Between the two electrodes of an enclosed spark gap, 12 mm apart, this part forms the wall of the arc's channel. The arc must be cooled hard enough to need more than 373 V, the mains peak, so that it goes out after a surge. One end rests on a trigger plate with a 7 mm bore, whose edge starts the ignition spark; that edge must stay open to the channel but be shielded from the main arc. From the plate, the line electrode's face is 11.4 mm away, and the part must never be clamped between the two. The surrounding sleeve's bore is 12.3 mm at the plate and narrows to 12.1 mm at the other end. Gas may reach an estimated 25 MPa, in surroundings of -40 to 80 °C. Production is 30,000 a year.

The wall should help to put the arc out, so I make it of acetal, which gives off cooling gas under the arc and leaves little soot. At an estimated 30 V/mm plus 25 V at the electrodes, 12 mm needs 385 V. That is a thin margin and must be tested.

The bore is 5.0 mm, opening to 5.2 mm at the trigger plate. The plate's edge therefore lies 0.9 mm behind the channel's wall, out of the main arc's direct line.

Outside, the liner tapers from 12.0 to 11.8 mm and follows the sleeve with about 0.15 mm of play all round. The sleeve backs it against the gas pressure. Both tapers also serve as mould draft, and the gate sits on the narrow end.

A length of 10.9 mm leaves 0.5 mm to the line electrode for tolerance and thermal growth.

The part in build123d (millimetres):

```python
"""Chamber liner."""

from build123d import *

CHAMBER_D = 5
LINER_D = 12
LINER_L = 10.9


def outline(points, mode=Mode.ADD):
    """A polygon that faces up, whichever way round its points run."""
    area = sum(a[0] * b[1] - b[0] * a[1] for a, b in zip(points, points[1:] + points[:1]))
    Polygon(*(points if area > 0 else points[::-1]), align=None, mode=mode)


points = [(CHAMBER_D / 2 + 0.1, 0), (LINER_D / 2, 0), (LINER_D / 2 - 0.1, LINER_L), (CHAMBER_D / 2, LINER_L)]

with BuildPart() as piece:
    with BuildSketch(Plane.XZ):
        outline(points)
    revolve(axis=Axis.Z)

result = piece.part
```
